This plate closes the tail of a spraying drone's frame from above, and an 11 kg battery hangs in it. Coordinates in plan from the midpoint of the four rotors, y aft.

- Battery: body 184 × 124 mm, its corners rounded to 8 mm, centred at (0, 270), lowered through the plate until its head, 140 mm long in y, rests on it. Flank ribs 16 wide and 5 proud at y = 292. Plug 84 × 24 mm at (0, 347).
- Battery guides below: M4 at (±101.5, 269) and (±101.5, 315).
- Side beams: M5 at x = ±172.5, y = 112, 133, 154.
- Arm clamps at (±162.5, 245), arms 40° off x: M5 at ±17 along, ±29 across.
- M4 posts at (±95, 392) and (±45, 191).
- Cover screws, M4: into the clamps at (±161, 228); into this plate at (±124, 354).
- A switch lead passes at (146, 312).
- Tank walls at y = 169 and x = ±155, corners chamfered 47 mm; cover's inside at y = 430.
- 3.4 kN from each arm, in plane.
- 500 a year, outdoors.

A hole big enough for the battery takes the middle out of this plate, so the strips round it must do the work. It is 3.04 mm 6061-T6, laser-cut and anodised.

The window leaves 1.5 mm round the battery's body. That makes it 127 mm long in y, so the 140 mm head rests on a 6.5 mm ledge in front and, on both sides of the plug, behind. Notches at the sides pass the ribs with 1.5 mm at their tips and 3 mm beside them. The guides locate the pack, so the plate stays clear. A joined cut-out passes the plug, also with 1.5 mm.

Ahead of the window only 32.5 mm of plate is left before the tank. The posts at x = ±45 hold that strip against buckling when the arms push inward.

The two rear cover screws get clinch nuts in drilled 5.4 mm holes. The switch lead has a 24 mm hole.

The part in build123d (millimetres):

```python
"""Rear deck."""

import math
from build123d import *

ROTOR_XY, TUBE_Z, ARM_ANGLE = 675, 500, 40
CORNERS = {"front left": (-1, -1), "front right": (1, -1), "rear left": (-1, 1), "rear right": (1, 1)}
CLEAR = {3: 3.4, 4: 4.5, 5: 5.5, 6: 6.6, 8: 8.4}  # clearance holes
PLATE_T = 3.04
CLINCH_HOLE = 5.4
BEAM_X = 172.5
BEAM_SCREWS = (112, 133, 154)
HORN = [(0, 174), (112, 174), (159, 126), (159, 102), (185, 102), (185, 186), (173, 210)]  # a plate's edge round the tank
CLAMP_S = 669
CLAMP_L = 50
CLAMP_W = 68
CLAMP_BOLTS = [(x, y) for x in (-17, 17) for y in (-29, 29)]
CLAMP_TAP = (-12, 12)
REAR_TAIL = [(176, 300), (143, 372), (95, 417), (0, 417)]
TAIL_POSTS = [(-95, 392), (95, 392), (-45, 191), (45, 191)]  # the inner two keep the strip ahead of the battery from buckling
COVER_SCREWS = [(-124, 354), (124, 354)]
BUTTON_AT = (146, 312, 571)
BATTERY_Y = 270
BATTERY_SIZE = (184, 124, 300)
BAY_PLAY = 1.5
PLUG_HALF = (42, 12)
RIB_W = 16
RIB_H = 5
RAIL_X = BATTERY_SIZE[0] / 2 + 0.5
RAIL_Y = 292
RAIL_T = 16
RAIL_SCREW_Y = 23
RAIL_SCREW_Z = 7
SOCKET_Y = 347


def sin(degrees):
    return math.sin(math.radians(degrees))


def cos(degrees):
    return math.cos(math.radians(degrees))


def face(points, z=0, r=0):
    """A polygon at height z, with rounded corners."""
    flat = Face(Wire.make_polygon([(x, y, z) for x, y in points]))
    return flat.fillet_2d(r, flat.vertices()) if r else flat


def both_sides(half):
    """The right half of an outline, and its mirror image."""
    return [p for p in half if p[0]] + [(-x, y) for x, y in reversed(half) if x]


def arm_place(corner):
    """On the rotor's axis at the tube's height, x outward along the arm."""
    sx, sy = CORNERS[corner]
    return Location((sx * ROTOR_XY, sy * ROTOR_XY, TUBE_Z), (0, 0, math.degrees(math.atan2(sy * sin(ARM_ANGLE), sx * cos(ARM_ANGLE)))))


def point(place, x=0, y=0, z=0):
    return (place * Pos(x, y, z)).position


def on_arm(corner, s, across=0):
    """In plan, the point s inboard of the rotor and across toward the flank."""
    sx, sy = CORNERS[corner]
    return tuple(point(arm_place(corner), -s, -sx * sy * across))[:2]


def clamp_bolts(*corners):
    return [on_arm(c, CLAMP_S + x, y) for c in corners for x, y in CLAMP_BOLTS]


def wing_screws(end):
    return [on_arm(c, CLAMP_S - CLAMP_TAP[0], CLAMP_TAP[1]) for c in CORNERS if CORNERS[c][1] == end]


def beam_screws(end):
    return [(s * BEAM_X, end * y) for s in (-1, 1) for y in BEAM_SCREWS]


def plate_outline(end, rest):
    """A frame plate: the horns over the side beams, the seats of two root clamps, then the nose or the tail."""
    seats = [on_arm("rear right", CLAMP_S - CLAMP_L / 2, side * CLAMP_W / 2) for side in (1, -1)]
    seats = seats if end < 0 else seats[:1]
    return [(x, end * y) for x, y in both_sides(HORN + seats + rest)][::end]


def plate_holes(end):
    corners = [c for c in CORNERS if CORNERS[c][1] == end]
    return clamp_bolts(*corners) + beam_screws(end)


def rail_screws():
    return [(side * (RAIL_X + RAIL_T - RAIL_SCREW_Z), RAIL_Y + end * RAIL_SCREW_Y) for side in (-1, 1) for end in (-1, 1)]


def bay(notch_x, notch_w):
    """The battery's window, with a notch on each side."""
    with BuildSketch() as window:
        with Locations((0, BATTERY_Y)):
            RectangleRounded(BATTERY_SIZE[0] + 2 * BAY_PLAY, BATTERY_SIZE[1] + 2 * BAY_PLAY, 8)
        with Locations((0, RAIL_Y)):
            RectangleRounded(2 * notch_x, notch_w, 2)
    return window.sketch


with BuildPart() as deck:
    with BuildSketch():
        add(face(plate_outline(1, REAR_TAIL), r=4))
        add(bay(RAIL_X + RIB_H + 1, RIB_W + 6), mode=Mode.SUBTRACT)
        with Locations((0, SOCKET_Y - 10)):  # the pack's plug passes here
            RectangleRounded(2 * (PLUG_HALF[0] + BAY_PLAY), 2 * (PLUG_HALF[1] + BAY_PLAY + 10), 4, mode=Mode.SUBTRACT)
        with Locations(*plate_holes(1)):
            Circle(CLEAR[5] / 2, mode=Mode.SUBTRACT)
        with Locations(*TAIL_POSTS, *wing_screws(1), *rail_screws()):
            Circle(CLEAR[4] / 2, mode=Mode.SUBTRACT)
        with Locations(*COVER_SCREWS):
            Circle(CLINCH_HOLE / 2, mode=Mode.SUBTRACT)
        with Locations(BUTTON_AT[:2]):
            Circle(12, mode=Mode.SUBTRACT)
    extrude(amount=PLATE_T)

result = deck.part
```
